A water cannon cools itself with a small spray head. We need the branch that feeds it from the main pipe.

The pipe is a stainless bend, 76.1 across. A 7 mm hole leaves its back where the surface slopes at 45 degrees. The branch is welded over that hole and stands upright. With the hole's mouth as height 0, a solenoid valve with a G1/4 female thread, 10 deep, must end up with its lower face at 30. Valve, pipe and head are screwed on above and reach height 120.

The branch passes 12 L/min at 8 bar and is tested at 12 bar. Somebody will grab the spray head, so allow 100 N sideways at the top. Keep within 20 diameter, so the welder can reach round it. Fifty are needed each year.

A length of 14 mm bright bar in 304 does this job: it welds to the pipe and is already close to the thread's 13.16. Its foot is sawn at 45 degrees to sit on the sloping bend while the branch stands upright. The small gaps at the bend's curved sides are filled by the weld.

The bore is 7, like the hole. At 12 L/min the water moves at 0.0002 / 0.0000385 = 5.2 m/s, a small loss beside 8 bar.

The top is at 40, so the G1/4 thread fills the valve's 10 mm with its face at 30. Below the thread a relief, 11 in diameter and 2.5 wide, lets the threading tool run out. This is the weakest section. A pull of 100 N at height 120 acts 92 above its lower edge, and 9,200 / 109 = 84 MPa, well below the steel's yield.

CAD program (CadQuery, mm):

```python
"""Sprinkler nipple."""

import cadquery as cq

G1_4 = 13.16
G1_4_LONG = 10
SPRINKLER_D = 14
SPRINKLER_BORE = 7
NIPPLE_L = 40
NIPPLE_ANGLE = 45  # along the back of the riser's bend

shoulder = NIPPLE_L - (G1_4_LONG + 2)

nipple = (
    cq.Workplane("XZ")
    .polyline([
        (SPRINKLER_BORE / 2, -SPRINKLER_D),
        (SPRINKLER_D / 2, -SPRINKLER_D),
        (SPRINKLER_D / 2, shoulder),
        (11 / 2, shoulder),
        (11 / 2, shoulder + 2.5),
        (G1_4 / 2, shoulder + 2.5),
        (G1_4 / 2, NIPPLE_L - 1),
        (G1_4 / 2 - 1, NIPPLE_L),
        (SPRINKLER_BORE / 2, NIPPLE_L),
    ])
    .close()
    .revolve(360, (0, 0), (0, 1))
)

# mitred to sit on the bend
below_mitre = (
    cq.Workplane("XY")
    .transformed(rotate=(0, 90 - NIPPLE_ANGLE, 0))
    .rect(4 * SPRINKLER_D, 4 * SPRINKLER_D)
    .extrude(-2 * SPRINKLER_D)
)

result = nipple.cut(below_mitre)
```
